- Keeps rain out where a potted power converter sits on a drone's lid. Wires and two screws pass through the lid inside the sealed area.
- Converter: flat underside with a groove 4.6 mm wide and 1.6 mm deep. The groove's centre line runs 11 mm round each of two M4 screws, 44 mm apart, with straight runs between them.
- Lid: flat metal sheet. The screws pull the converter down until metal meets metal.
- No pressure, only spray and standing water; −10 to +40 °C, sun and vibration.
- The converter may be exchanged in service, so the seal must survive reopening.
- Quantity: 200 a year.

The groove gives the path, which leaves the section and the rubber to choose. EPDM stands weather and cold and springs back after the converter has been off. It is laser-cut from flat 2 mm sheet, so a change of shape needs no die.

In a groove 1.6 mm deep, 2 mm rubber is squeezed by 0.4 mm, a fifth. The metal faces then stop the squeeze, so the screws can't overdo it.

Rubber keeps its volume and needs somewhere to go. The band is 3 mm wide, so it fills 3 × 2 = 6 mm² of the groove's 4.6 × 1.6 = 7.4 mm², or 82%. A band as wide as the groove would need 9.2 mm² and hold the converter off the lid.

One closed loop, 25 mm wide outside and 19 mm inside, rings both screws and the wires, so the screw holes need no seals of their own.

The part in build123d (millimetres):

```python
"""Converter gasket. Squeezed by a fifth, round a converter's screws and wires."""

from build123d import *

GUARD_T = 2
GASKET_SPAN = 22
GASKET_W = 3
MODULE_SCREW = 22
SIDES = (-1, 1)


def prism(sketch, axis, start, end, mode=Mode.ADD):
    """Extrudes a sketch along X (drawn in y, z), Y (drawn in x, z) or Z."""
    plane, along = {"X": (Plane.YZ, Vector(1, 0, 0)), "Y": (Plane.XZ, Vector(0, 1, 0)), "Z": (Plane.XY, Vector(0, 0, 1))}[axis]
    extrude(Pos(along * start) * (plane * sketch), end - start, dir=along, mode=mode)


def slot(a, b, width):
    with BuildSketch() as sketch:
        SlotCenterPoint(((a[0] + b[0]) / 2, (a[1] + b[1]) / 2), b, width)
    return sketch.sketch


MODULE_SCREWS = [(k * MODULE_SCREW, 0) for k in SIDES]


def gasket_track(width):
    return slot(*MODULE_SCREWS, GASKET_SPAN + width) - slot(*MODULE_SCREWS, GASKET_SPAN - width)


with BuildPart() as gasket:
    prism(gasket_track(GASKET_W), "Z", 0, GUARD_T)

result = gasket.part
```
